Where a lifting chain runs onto its wheel, a child's finger could be drawn in, so the wheel on each of two rams needs a guard that rises with it. The wheel's frame is 80 mm wide and 60 mm deep with a flat top that has M5 threads 18 mm before and behind the centre; the wheel's axis lies 80 mm below this top, the chain reaches 66 mm before and behind it and leaves straight down, the wheel's pin sticks out to 47.2 mm at one side, and other moving parts pass 88 mm ahead of the axis. It is used indoors within sight of the public, carries no load but a knock, and two are needed a year.

Two covers a year don't pay for a mould, and a folded sheet box would need its corners welded. I print them from PA12 powder, with the opening upward in the printer.

The shape is a plain cap, 100 × 140 mm outside, with 2 mm walls and a 3 mm top. Inside it is 96 × 136 mm. That clears the chain by 2 mm at each end and the pin's end by 0.8 mm, and keeps the front 18 mm from the parts that pass.

The walls hang 160 mm down, 80 mm below the wheel's axis. An open bottom would let both chain runs out, but it would also let a hand in: before and behind the frame it would leave gaps of 38 × 96 mm, and the points where chain meets wheel lie only 80 mm above them, within reach of a child's fingers. So a floor in two halves, put in from left and right, closes the bottom. Four 4.5 mm holes in the side walls, 8 mm above their lower edge, take its M4 screws.

The floor is a piece of its own, and without it the cover doesn't guard the chain from below. I ask the frame's designer to add it: two like halves for each cover, printed from the same powder, together 95 × 135 mm and 3 mm thick. They leave an opening of 84 × 64 mm for the frame, and at each end a notch 24 mm wide and 16.5 mm deep for the chain, which is 16.4 mm wide over its plates and 12 mm thick. The gaps are then 2 mm round the frame and at most 3.8 mm round the chain. Beside the frame only 5.5 mm of floor is left, so each half's edge along the side wall stands 15 mm high, and is 10 mm thick round two brass M4 inserts, 50 mm before and behind the centre. The floor lies 20 mm above the frame's underside, because the frame's lower edges are rounded to 16 mm and the gap would widen there. But the frame is a tube, open before and behind, and above its 8 mm bottom wall 12 mm of each open end would be left below the floor, enough for a child's finger to reach the wheel. So along the front and rear edges of the frame's opening each half has a lip, 3 mm thick, that hangs 15 mm down and covers these ends.

Corners are rounded to 8 mm and the top edge to 2 mm for hands that brush past. Two 5.5 mm holes take the screws from above, so once both floor halves are out, the cover lifts straight off to reach the wheel.

The model, in CadQuery:

```python
"""Chain cover. Drops over the yoke, whose top is at the origin."""

import cadquery as cq

CLEAR = {3: 3.4, 4: 4.5, 5: 5.5, 6: 6.6, 6.3: 7.5, 8: 9, 10: 11, 12: 13, 16: 17.5}  # clearance holes
COVER, COVER_WALL, COVER_TOP, COVER_SCREWS = (100, 140, 160), 2, 3, [(0, 18), (0, -18)]  # over the chain wheel
FLOOR_SCREWS = [(50, 8), (-50, 8)]  # through both side walls into the floor's halves: from the middle, above the lower edge

width, length, depth = COVER
cavity = (
    cq.Workplane("XY", origin=(0, 0, -depth))
    .box(width - 2 * COVER_WALL, length - 2 * COVER_WALL, depth, centered=(True, True, False))
    .edges("|Z")
    .fillet(8 - COVER_WALL)
)
floor_holes = (
    cq.Workplane("YZ")
    .pushPoints([(y, rise - depth) for y, rise in FLOOR_SCREWS])
    .circle(CLEAR[4] / 2)
    .extrude(width, both=True)
)

result = (
    cq.Workplane("XY", origin=(0, 0, -depth))
    .box(width, length, depth + COVER_TOP, centered=(True, True, False))
    .edges("|Z")
    .fillet(8)
    .faces(">Z")
    .edges()
    .fillet(COVER_WALL)
    .cut(cavity)
    .faces(">Z")
    .workplane(origin=(0, 0, 0))
    .pushPoints(COVER_SCREWS)
    .hole(CLEAR[5])
    .cut(floor_holes)
)
```
